Job: pass the drive from an idler to the upright shaft of a toy's steering turret, and keep that shaft from dropping out.

Heights are from the shaft's shoulder, mm.

- Shaft: steel, ø2 up to the shoulder, which slopes in at 45° to ø1.5, knurled; its end is at 6.1.
- Idler: acetal, 32 teeth, module 0.5, 18.5 away, face 0 to 2. This gear turns 4.2 times slower than a 10-tooth gear on the idler's far side.
- Cover above: underside at 2.6, with a ø4.35 hole up to 4.7 that must steady the shaft.
- Cam gear below, turning separately: its hub, ø12, ends at −0.05. A moulding stub stands up from it at 5.2 radius, under 0.5 high.
- Torque up to 34 mN m with the motor stalled. The cam gear may push up with 65 N for a moment.
- 100,000 a year, greased.

The ratio gives 4.2 x 10 = 42 teeth, which also fits the 18.5 mm centre distance. PA6 suits the acetal idler and is tough enough to be pressed onto a knurl without cracking.

The bore is 1.42 mm, so it grips the 1.5 mm shaft end over about 4.4 mm of length. The bore's chamfered mouth stops on the sloped shoulder, which sets the gear's height without a gauge.

Above the 2 mm toothed rim, a 4.2 mm journal runs in the cover's hole and steadies the shaft. Round it a 6.2 mm hub stands 0.5 mm above the teeth and takes the thrust. When the cam gear pushes up, the hub meets the cover on about 15 mm², so 65 N gives 4 MPa.

A ring groove in the underside, from 4.4 to 6 mm radius and 0.55 mm deep, lets the cam gear's stub pass. The face inside the groove still bears on the cam gear's hub.

CAD program (CadQuery, mm):

```python
"""Main gear. It is pressed down to the centre shaft's shoulder, and holds the turret in its well."""

import math
import cadquery as cq

DRAFT = 0.75
LEAD = 0.3  # lead-in chamfer of bores and pegs
MODULE, BACKLASH = 0.5, 0.05
MAIN_TEETH = 42
UPPER_Z, UPPER_FACE, UPPER_HUB = 30.5, 2, 0.5  # main gear and idler, above the cam gear
JOURNAL_D = 4.2
SHAFT_END_D = 1.5
KNURL_GRIP = 0.08
PRESSED_END_D = SHAFT_END_D - KNURL_GRIP
END_PLAY = 0.05
RELIEF_DEEP, RELIEF_W, CAM_GATE_R = 0.55, 1.6, 5.2  # the stub of a gear's gate runs in a relief of the piece above it
COVER_WALL = 1.3
COVER_LOW = UPPER_Z + UPPER_FACE + UPPER_HUB + 2 * END_PLAY


def growth(root, tip):
    return abs(tip - root) * math.tan(math.radians(DRAFT))


def half_tooth(teeth, r):
    """Half the angle that an involute tooth of 20 degrees fills at radius r."""
    pressure = math.radians(20)
    here = math.acos(min(MODULE * teeth / 2 * math.cos(pressure) / r, 1))
    return (math.pi / 2 - BACKLASH / MODULE) / teeth + math.tan(pressure) - pressure - math.tan(here) + here


def spur(teeth, low, high):
    """A spur gear with a tooth on +y."""
    pitch = MODULE * teeth / 2
    root, tip = pitch - 1.25 * MODULE, pitch + MODULE
    base = max(pitch * math.cos(math.radians(20)), root)
    at = lambda r, a: (-r * math.sin(a), r * math.cos(a))
    step, foot = math.tau / teeth, half_tooth(teeth, base)
    outline = cq.Workplane("XY", origin=(0, 0, low)).moveTo(*at(root, -foot))
    for k in range(teeth):
        a = k * step
        up, down = ([at(r, a + s * half_tooth(teeth, r)) for r in (base, (base + tip) / 2, tip)] for s in (-1, 1))
        if base > root:
            outline = outline.lineTo(*up[0])
        outline = outline.threePointArc(up[1], up[2]).lineTo(*down[2]).threePointArc(down[1], down[0])
        if base > root:
            outline = outline.lineTo(*at(root, a + foot))
        if k < teeth - 1:
            outline = outline.lineTo(*at(root, a + step - foot))
    return outline.close().extrude(high - low)


top = COVER_LOW + COVER_WALL + 0.8 - UPPER_Z
hub = cq.Workplane("XY").circle(JOURNAL_D / 2 + 1).extrude(UPPER_FACE + UPPER_HUB)
journal = cq.Workplane("XY").circle(JOURNAL_D / 2).extrude(top).faces(">Z").edges().chamfer(LEAD)

# A shallow ring-shaped recess in the face that looks down on the cam gear's gate
inner, outer = CAM_GATE_R - RELIEF_W / 2, CAM_GATE_R + RELIEF_W / 2
draft = growth(0, RELIEF_DEEP)
relief = (
    cq.Workplane("XZ")
    .polyline([(inner, 0), (outer + draft, 0), (outer, RELIEF_DEEP), (inner + draft, RELIEF_DEEP)])
    .close()
    .revolve(360, (0, 0, 0), (0, 1, 0))
)

gear = (
    spur(MAIN_TEETH, 0, UPPER_FACE)
    .union(hub)
    .union(journal)
    .faces("<Z")
    .workplane(origin=(0, 0, 0))
    .hole(PRESSED_END_D)
    .faces("<Z")
    .edges(cq.selectors.RadiusNthSelector(0))
    .chamfer(LEAD)
    .cut(relief)
)

result = gear
```
